An operator's cab is built as a welded unit and then bolted down on a vehicle's 20 mm steel deck. Its floor joins the frame at the bottom and lies flat on the deck.

- Datum: the cab's front inner corner; x outward, y to the rear.
- Four 60 mm square pillars stand in the corners of a 780 × 1,180 mm plan.
- Threads in the deck: M12 at x = 110 and 670, y = 130, 550 and 1,070. M8 for the seat at x = 240 and 540, y = 680 and 980. M8 for a display post at x = 190 and 290, y = 150.
- A drain pipe, 10 mm in diameter, goes down at (690, 1,146).
- Cables and hoses enter low over the inner edge, between y = 745 and y = 900.
- Two M16 bolt heads of the slewing ring under the deck, 24 mm across flats and 10 mm high, stand on the deck at x = 10, y = 774 and 926.
- Load: seat and operator, 140 kg; the cab is lifted by its frame.
- Two a year; wet boots.

The deck carries the weight, so the floor only has to tie the pillars together and spread the bolts' clamping. I use a flat 6 mm plate of S235, thick enough to weld pillars and side sheets to without much warping.

It fills the 780 × 1,180 mm plan. The corners have a 6 mm radius to match the pillars, whose outer faces come flush with its edges.

Six 13.5 mm holes take the M12 bolts. Six 9 mm holes let the seat's and display's M8 screws pass through into the deck, so the floor needs no threads of its own. A 14 mm hole passes the drain.

A notch in the inner edge, 50 mm deep and 260 mm long, lets cables and hoses come in at deck level without bending over a cut edge. It also clears the slewing ring's two bolt heads: they reach 24 mm in from the edge and lie between y = 760 and 940, and the notch runs from 720 to 980. Everything is cut in one laser run, so the holes agree with the deck's pattern.

Wet boots would slip on a smooth plate, so its upper face gets a top coat with anti-slip grit over the cab's paint. It goes on after the cab is welded, as the heat would burn it. I have it masked under the bolt heads and the feet of seat and display, where the grit would crush and the screws would lose their clamping.

The model, in FreeCAD:

```python
"""Cab floor. The cab's front inner corner, the brief's datum, lies at x = 370, y = -850; the floor's underside lies at z = 1050."""

import FreeCAD as App
import Part
from FreeCAD import Vector


def about(half):
    return (-half, half)


def grid(us, vs):
    return [(u, v) for u in us for v in vs]


EDGE_BREAK = 0.3  # on the cut edges that a hand meets; round holes are filled by screws and bosses
CLEAR = {3: 3.4, 4: 4.5, 5: 5.5, 6: 6.6, 8: 9, 10: 11, 12: 13.5, 16: 17.5, 20: 22}  # ISO 273 medium
CHASSIS_TOP = 905
CHASSIS_LID = 25
SEAT = 10
RING_HIGH = 80
LID_Z = CHASSIS_TOP + CHASSIS_LID
DECK_Z = LID_Z + RING_HIGH + 2 * SEAT
DECK_THICK = 20
FLOOR = DECK_Z + DECK_THICK
CAB_X = (370, 1150)
CAB_Y = (-850, 330)
CAB_FLOOR = FLOOR + 6
CAB_BOLTS, SEAT_BOLTS, DISPLAY_BOLTS = grid((480, 1040), (-720, -300, 220)), grid((610, 910), (-170, 130)), grid((560, 660), (-700,))
CAB_DRAIN = (1060, 296)


def oblong(u, v, span, radius):
    """A block over u, v and the heights in span, with its upright edges rounded."""
    block = Part.makeBox(u[1] - u[0], v[1] - v[0], span[1] - span[0], Vector(u[0], v[0], span[0]))
    return block.makeFillet(radius, [e for e in block.Edges if e.BoundBox.ZLength > 1])


def rounds(d, spots, span):
    return [Part.makeCylinder(d / 2, span[1] - span[0], Vector(x, y, span[0])) for x, y in spots]


def make_cab_floor():
    """After welding, its upper face gets a top coat with anti-slip grit, but not under bolt heads and feet."""
    span = (FLOOR, CAB_FLOOR)
    sheet = oblong(CAB_X, CAB_Y, span, 6).cut(oblong((300, 420), about(130), span, 20))

    # The outline's edges are broken on both sides of the sheet
    sheet = sheet.makeChamfer(EDGE_BREAK, [e for e in sheet.Edges if e.BoundBox.ZLength < 1])

    holes = rounds(14, [CAB_DRAIN], span)
    holes += rounds(CLEAR[12], CAB_BOLTS, span)
    holes += rounds(CLEAR[8], [*SEAT_BOLTS, *DISPLAY_BOLTS], span)
    return sheet.cut(holes)


result = make_cab_floor()
Part.show(result)
```
